- Wheel of the last compound gear before a micro servo's output; it turns slowly, both ways, in grease.
- Datum: the gear's axis and its thrust face.
- Driver: steel pinion 6.0 mm away, 8 teeth, module 0.3, 20°, shift +0.55, tip 3.26 mm.
- Torque: 80 mN m at a stall, passed to a pinion on the same axis, of 42CrMo4 bar tempered to 30 HRC. That pinion offers nine stub teeth, 3.14 mm over the tips, from 0.1 to 1.3 mm up.
- Above: the output wheel's underside at 1.6 mm. Below: another wheel's top, which can rise to -0.05 mm. This gear itself lifts by 0.15 mm.
- Round it: a housing of 5.08 mm radius.
- Quantity: 100,000 a year.

At 80 mN m the teeth carry 80 / 4.8 = 17 N, and the joint to the pinion about 80 / 1.57 = 51 N. Brass would wear against the steel driver at that load, so this wheel is 42CrMo4. Bar tempered to 30 HRC can still be hobbed, and needs no hardening that could warp a thin disc.

The 6.0 mm centres give 32 teeth with a shift of -0.55. The tip is 9.92 mm, which clears the housing by 0.12 mm. The face is 1.2 mm, the most that leaves 0.15 mm above and below when every gear has used its float.

The 3.1 mm bore is plain and reamed. The stub teeth, 0.04 mm larger, are no harder than the wheel, so they are not counted on to cut a seat; they hold by their press. That 1.3% is more than the steel can give elastically, so the tips press with about its yield, some 700 MPa. They touch on 9 x 0.41 x 0.9 = 3.3 mm², and at a friction of 0.12 the 51 N need only 51 / (0.12 x 3.3) = 129 MPa, so the joint needs no key.

The model, in build123d:

```python
"""Third wheel. Its underside lies on z = 0, 0.1 mm above the gear's thrust face."""

import math
from collections import namedtuple
from build123d import *

MODULE = 0.3
PRESSURE_ANGLE, ROOT_R = 20, 0.1
BACKLASH = 0.03  # a mesh; it comes off the wheel's teeth
Gear = namedtuple("Gear", "teeth shift tip_d backlash")
MID_WHEEL = Gear(32, -0.55, 9.92, BACKLASH)
THIRD_FACE = 1.2
LAST_HUB_D = 3.1
BREAK = 0.1


def flank(gear, r, side, tooth=0):
    """The point at radius r on one side (-1, 1) of an involute tooth; tooth 0 lies on +x."""
    alpha = math.radians(PRESSURE_ANGLE)
    phi = math.acos(min(1, MODULE * gear.teeth / 2 * math.cos(alpha) / r))
    half_tooth = (math.pi / 2 + 2 * gear.shift * math.tan(alpha) - gear.backlash / MODULE) / gear.teeth
    angle = side * (half_tooth + math.tan(alpha) - alpha - math.tan(phi) + phi) + tooth * math.tau / gear.teeth
    return r * math.cos(angle), r * math.sin(angle)


def toothed(gear):
    """A gear's outline."""
    pitch_r, tip_r = MODULE * gear.teeth / 2, gear.tip_d / 2
    base_r, root_r = pitch_r * math.cos(math.radians(PRESSURE_ANGLE)), pitch_r - MODULE * (1.25 - gear.shift)
    radii = [base_r + (tip_r - base_r) * (k / 4) ** 1.5 for k in range(5)]
    with BuildLine() as tooth:
        for side in (-1, 1):
            Spline(*[flank(gear, r, side) for r in radii])
        ThreePointArc(flank(gear, tip_r, -1), (tip_r, 0), flank(gear, tip_r, 1))
        gap = Polyline(flank(gear, base_r, 1), flank(gear, root_r, 1), flank(gear, root_r, -1, 1), flank(gear, base_r, -1, 1), mode=Mode.PRIVATE)
        add(Wire(gap.edges()).fillet_2d(ROOT_R, gap.vertices().sort_by_distance((0, 0, 0))[:2]))
    with BuildSketch() as outline:
        make_face([edge.rotate(Axis.Z, k * 360 / gear.teeth) for k in range(gear.teeth) for edge in tooth.edges()])
    return outline.sketch


gear = MID_WHEEL
face = THIRD_FACE
bore = LAST_HUB_D

outline = toothed(gear)
with BuildPart() as blank:
    extrude(outline, amount=face, dir=(0, 0, 1))
    with Locations((0, 0, face)):
        CounterSinkHole(bore / 2, bore / 2 + BREAK, face, 90)

result = blank.part
```
